We need 200,000 hubs a year for the driven wheels of a floor robot. Measure depth from the tyre's inboard side. The soft tyre is 15 wide and 70 in diameter; its bore is 60.6 before it is stretched on, with six grooves 2.5 wide, 9.2 long and about 1.6 deep, in mid-width. The gear case stands outboard, its face at depth 16.3, with a round bearing nose about 15.2 across that reaches in to 9.3. Out of the nose comes the plastic axle: a shoulder at 8.9, then a 7.7 mm end with two flats 6 apart, down to depth 4, with a hole for a 2.6 mm screw. The wheel carries 13 N and at most 0.42 N m. Hair and thread on the floor must be kept out of the bearing.

Torque, not weight, sizes the seat on the axle. The hub grips the flats over 4.9 mm; 0.42 N m on them gives about 22 MPa at their edges, which ABS carries, so the hub needs no metal insert. A screw from the inboard side holds it, its head sunk 2.4 mm over a 1.6 mm floor.

The rim is 62 mm across, which stretches the tyre by about 2 percent. Stretch alone would let it creep round or walk off, so six keys, 2.4 wide and 0.8 high, stand in its grooves. They are shorter than the rim, so they hold it sideways too.

The hub is a dish, open toward the gear case, with a 1.7 mm web and six thin ribs. Inside it a ring 20 mm across reaches 3.7 mm over the bearing nose with almost 0.9 mm of gap all round. Hair has to turn back on itself to reach the bearing, and nothing rubs.

CAD program (CadQuery, mm):

```python
"""Wheel hub. Its inboard face lies on z = 0."""

import math

import cadquery as cq

WALL = 2  # the rim
THIN = 1.7  # the web
DRAFT = 0.6
CLEAR = 2.9
CASE_DRAFT = 1
TYRE_W = 15
TYRE_X = 93.7
ARM_X = 110  # inboard face of the gear case
RIM_D, HUB_SEAT, AXLE_D, AXLE_FLATS = 62, 4, 7.9, 6
TYRE_KEYS, TYRE_KEY_L = 6, 9  # on the rim
WHEEL_BUSH = (8, 12, 8)


def axle_flats(grow, z0, z1):
    """The flatted axle from z0 to z1; it narrows on the way by the draft."""
    plane = cq.Workplane("XY", origin=(0, 0, z0))
    shaft = plane.circle((AXLE_D - 0.2 + grow) / 2).extrude(z1 - z0, taper=DRAFT)
    flats = plane.rect(10, AXLE_FLATS + grow).extrude(z1 - z0, taper=DRAFT)
    return shaft.intersect(flats)


seat = ARM_X - TYRE_X + 1 - WHEEL_BUSH[2] - 0.4

# they keep the tyre from turning and from walking off
keys = (
    cq.Workplane("XY")
    .polarArray(RIM_D / 2 + 0.15, 0, 360, TYRE_KEYS)
    .rect(1.3, 2.4)
    .extrude(TYRE_KEY_L / 2, taper=DRAFT)
)
hub = (
    cq.Workplane("XY")
    .circle(RIM_D / 2)
    .extrude(TYRE_W / 2, taper=DRAFT)
    .union(keys)
    .mirror("XY", union=True)
    .translate((0, 0, TYRE_W / 2))
)

hollow = (
    cq.Workplane("XY", origin=(0, 0, TYRE_W))
    .circle(RIM_D / 2 - WALL)
    .extrude(THIN - TYRE_W, taper=CASE_DRAFT)
)
hub = hub.cut(hollow)

rib_start, rib_end = 9, RIM_D / 2 - 1.5
ribs = (
    cq.Workplane("XY", origin=(0, 0, 1))
    .polarArray((rib_start + rib_end) / 2, 0, 360, 6)
    .rect(rib_end - rib_start, 1.4)
    .extrude(6, taper=CASE_DRAFT)
)

# keeps hair from the bush
lean = 12 * math.tan(math.radians(CASE_DRAFT))
collar = (
    cq.Workplane("XZ")
    .polyline([(8.3, 1), (10, 1), (10 - lean, 13), (8.3 + lean, 13)])
    .close()
    .revolve(360, (0, 0, 0), (0, 1, 0))
)

boss = cq.Workplane("XY", origin=(0, 0, 1)).circle(11.4 / 2).extrude(seat - 1, taper=DRAFT)
hub = hub.union(ribs).union(collar).union(boss)

hub = (
    hub.cut(axle_flats(0.1, seat, HUB_SEAT))
    .cut(cq.Workplane("XY").circle(7 / 2).extrude(HUB_SEAT - 1.6))
    .cut(cq.Workplane("XY").circle(CLEAR / 2).extrude(HUB_SEAT))
)

result = hub
```
